- Ballast for a two-wheeled floor robot with a front caster. Water behind the axle would lift its nose: 70 mL at 140 mm and about 100 mL at 100 mm, together some 20 kg·mm.
- Datum: the caster's swivel axis, 130 mm ahead of the axle.
- Two plastic bosses for 2.9 mm screws, 14 mm to either side of the datum. Their tops are 0.4 mm above the head of the caster's stem.
- Free room: 22 mm forward and 22 mm back, 29 mm to the right and 54 mm to the left. A circuit board lies 15.8 mm above the bosses, and the screw heads need 2.4 of that.
- Damp air from the caster's well.
- 50,000 a year.

Ballast needs density and nothing else, so I look for a stock section that fills the space. Flat steel bar of 40 × 12 mm fits between front and rear, and leaves 1.4 mm between the screw heads and the board.

Sawn 56 mm long, it weighs 5.6 × 4.0 × 1.2 × 7.85 = 211 g, or 210 g after drilling. Its middle lies 129 mm ahead of the axle, so it gives 27 kg·mm against the 20 that the water takes away.

Two drilled holes of 3.2 mm clear the screws. They are 1 mm off the bar's centreline, which shifts the bar back from the parts in front. Lying 0.4 mm over the stem's head, the bar also keeps the caster's stem from rising.

A saw cut and two holes need no tooling beyond a drill jig. After tumbling off the burrs, zinc plating deals with the damp.

CAD program (CadQuery, mm):

```python
"""Balance bar. The origin lies on the floor under the middle of the axle; the robot faces -y, and its left is +x.
The caster's swivel axis stands at y = -130, and the bosses' tops are at z = 44.2."""

import cadquery as cq

SCREW = {"pilot": 2.35, "boss": 6, "hole": 3.2, "depth": 9}        # thread-forming, 2.9
CASTER_Y = -130
BALANCE, BALANCE_Z, BALANCE_SCREWS = (-28, 28, -149, -109), (44.2, 56.2), [(14, CASTER_Y), (-14, CASTER_Y)]

x0, x1, y0, y1 = BALANCE
start, end = BALANCE_Z

bar = (
    cq.Workplane("XY", origin=(0, 0, start))
    .moveTo((x0 + x1) / 2, (y0 + y1) / 2)
    .rect(x1 - x0, y1 - y0)
    .pushPoints(BALANCE_SCREWS)
    .circle(SCREW["hole"] / 2)
    .extrude(end - start)
)

result = bar
```
